This part carries the push from the handle of a small circuit breaker to its latch pawl. Take as datum the plane in which the near faces of handle and pawl both lie. The handle has a blind hole, 1.3 mm in diameter and 7.3 mm deep. The pawl is 3 mm thick with a 1.3 mm through hole, and another part lies directly behind it. The hole centres must stay 11.8 mm apart. A rib of the case stands 1.95 mm in front of the datum plane and may serve to keep the part in.

It pushes with up to 14 N and pivots in both holes as the handle swings 78°. It is dry inside, and fitted from the front. We need a million a year.

Two pivots and a strut can be one piece of wire, bent twice, with no heads or clips. I use 1.2 mm stainless 304 wire, which leaves 0.1 mm play in the holes.

The legs are 11.8 mm apart on centre. The long one enters the handle by 7.25 mm, because the push is off to one side and this leg has to resist the tilting. The short one enters the pawl by 2.85 mm and stops short of the part behind.

The middle run's outer face stands 1.75 mm above the datum, 0.2 mm from the rib, so neither leg can work out.

The run's axis lies 2.65 mm from the middle of the pawl. Bending is then 14 × 2.65 = 37 N mm, and over a section modulus of 0.17 mm³ that is about 220 MPa, which drawn wire carries. The inside bend radius is 0.6 mm. Tumbling takes the burrs off the cut ends.

The part in build123d (millimetres):

```python
"""Link. The long leg's free end is at the origin, and X points out of the handle; the brief's datum plane is X = 7.25."""

from build123d import *

link_l = 11.8
link_d = 1.2
link_wire = (link_d, [7.2, (90, 1.2), link_l - 2.4, (90, 1.2), 2.8])


def bent_wire(d, moves):
    """Wire that starts along X and bends to the left; coils rise along Z."""
    at = Location()
    with BuildPart() as p:
        for move in moves:
            section = at * Face(Wire.make_circle(d / 2, Plane.YZ))
            if not isinstance(move, tuple):
                extrude(section, move)
                at *= Pos(move, 0)
                continue
            angle, r, lead = (*move, 0)[:3]
            centre, rise = at * Pos(0, r), lead * angle / 360
            if lead:
                sweep(section, centre * Rot(0, 0, -90) * Edge.make_helix(lead, rise, r), is_frenet=True)
            else:
                revolve(section, Axis(centre.position, (0, 0, 1)), angle)
            at = centre * Rot(0, 0, angle) * Pos(0, -r, rise)
    return p.part


result = bent_wire(*link_wire)
```
